- The part carries the moving electrodes of a vacuum capacitor, guides them through 15 mm of travel and closes the vacuum on the axis.
- Heights are from the upper face of the electrodes' support plate, which moves with it.
- Below 0: plate and cup floors, 5 mm in all, with 12 mm holes to be centred.
- Guide: a greased, hard-anodized aluminium bore, 20 mm less 0.025 mm of coating. It spans 16 to 50 mm at the lower end of travel and 1 to 35 mm at the upper. Play must stay below 0.05 mm a side.
- Drive nut: seats at 51.5 mm on a 20 mm register, with three M2.5 screws on a 14.2 mm circle.
- A fixed 7.96 mm ceramic pin reaches up to 13.5 mm; an 8 mm lead screw reaches down to 35.5 mm. Neither may touch in use; before the nut is on, the pin leads the cups into mesh and bears the part.
- Loads: 300 N axially, 0.6 N m.
- Air above, vacuum below; furnace joining at 820 °C.
- One million strokes; 2,000 pieces yearly.

Phosphor bronze runs well in a greased, anodized bore and contains no zinc to boil off in the vacuum furnace. The part is turned.

- **Guide:** the body is 19.94 mm in diameter, which leaves about 0.018 mm a side after the bore's coating. It runs from the plate to the nut at 51.5 mm, so it fills the 34 mm guide at both ends of travel.
- **Spigot:** 11.96 mm by 6 mm. It centres the plate and all the cups and stands 1 mm past them. The shoulder above seats on the plate.
- **Middle:** two blind bores leave 17.5 mm of solid bronze between them, so air cannot pass along the axis.
- **Lower bore:** 8.4 mm, 0.22 mm a side clear of the pin and 0.5 mm beyond its tip, with a 0.8 mm lead-in.
- **Upper well:** 8.5 mm by 20 mm. It leaves 4 mm below the screw's tip for grease.
- **Nut threads:** three M2.5, 7 mm deep, with about 1.6 mm of wall on either side.

The part in OpenSCAD (millimetres):

```openscad
// Sliding tube. z = 0 is the spigot's lower end, 6 mm below the upper face of the support plate.
// The Z_ heights are from the capacitor's foot, at mid-travel.

$fn = 96;

FIT = 0.04;  // the centring seats, off the shaft
COATED_FIT = 0.06;  // in the guide's bore, whose hard anodising takes up 0.025 of it
EDGE = 0.3;
LEAD_IN = 0.8;
PITCH = 0.45;  // M2.5
DRILL_PAST = 2;  // core hole beyond a blind thread
BASE_T = 4;
STEM_D = 12;  // centres both electrode sets
HOLDER_H = 18;
SOCKET_H = 5;
CUPS = 6;  // in each set
FOIL = 0.5;
ELECTRODE_H = 19;
LEAD = 1.5;  // Tr8x1.5, ISO 2904
TURNS = 10;
STROKE = LEAD * TURNS;
OVERLAP = STROKE - 0.5;  // at full mesh
LIFT = STROKE / 2;
PIN_L = 30;
PIN_BORE = 8.4;  // in use the pin touches nothing
PIN_END_GAP = 0.5;
GUIDE_D = 20;  // greased, on the air side; it also cools the plunger
GUIDE_L = 34;
GUIDE_END_GAP = 1;
WELL_D = 8.5;  // room for the lead screw's tip and its grease
WELL_L = 20;
SUPPORT_T = 2;
SPIGOT_PAST = 1;
NUT_SKIRT = 1.5;
NUT_PCD = 14.2;
NUT_SCREWS = 3;
NUT_SCREW_DEPTH = 7;
Z_SUPPORT = BASE_T + 2 * ELECTRODE_H - OVERLAP + LIFT;
Z_SLIDER = Z_SUPPORT - CUPS * FOIL - SPIGOT_PAST;
Z_BELLOWS = Z_SUPPORT + SUPPORT_T;
Z_PIN = HOLDER_H - SOCKET_H;
Z_HEAT = Z_BELLOWS - LIFT + STROKE + GUIDE_END_GAP;
Z_NUT = Z_HEAT + GUIDE_L + LIFT;
SLIDER_L = Z_NUT + NUT_SKIRT - Z_SLIDER;
SPIGOT_L = Z_BELLOWS - Z_SLIDER;
PIN_BORE_L = Z_PIN + PIN_L + PIN_END_GAP + LIFT - Z_SLIDER;
eps = 0.01;

// A round cutter between two heights.
module bore(d, z0, z1) {
    translate([0, 0, z0])
        cylinder(d = d, h = z1 - z0);
}

// A tapped hole from z = 0 upward, with its core hole and drill point.
module blind_thread(m, depth) {
    core = m - PITCH;
    rotate_extrude()
        polygon([
            [0, -eps],
            [m / 2, -eps],
            [m / 2, depth],
            [core / 2, depth],
            [core / 2, depth + DRILL_PAST],
            [0, depth + DRILL_PAST + 0.3 * core]
        ]);
}

// The spigot and the guide, with their outer edges chamfered.
module body() {
    spigot_r = (STEM_D - FIT) / 2;
    guide_r = (GUIDE_D - COATED_FIT) / 2;
    rotate_extrude()
        polygon([
            [0, 0],
            [spigot_r - EDGE, 0],
            [spigot_r, EDGE],
            [spigot_r, SPIGOT_L],
            [guide_r, SPIGOT_L],
            [guide_r, SLIDER_L - EDGE],
            [guide_r - EDGE, SLIDER_L],
            [0, SLIDER_L]
        ]);
}

difference() {
    body();
    bore(PIN_BORE, -eps, PIN_BORE_L);
    bore(WELL_D, SLIDER_L - WELL_L, SLIDER_L + eps);

    // lead-in of the pin bore
    translate([0, 0, -eps])
        cylinder(d1 = PIN_BORE + 2 * (LEAD_IN + eps), d2 = PIN_BORE, h = LEAD_IN + eps);

    // nut screws
    for (i = [0 : NUT_SCREWS - 1])
        rotate([0, 0, i * 360 / NUT_SCREWS])
            translate([NUT_PCD / 2, 0, SLIDER_L])
                rotate([180, 0, 0])
                    blind_thread(2.5, NUT_SCREW_DEPTH);
}
```
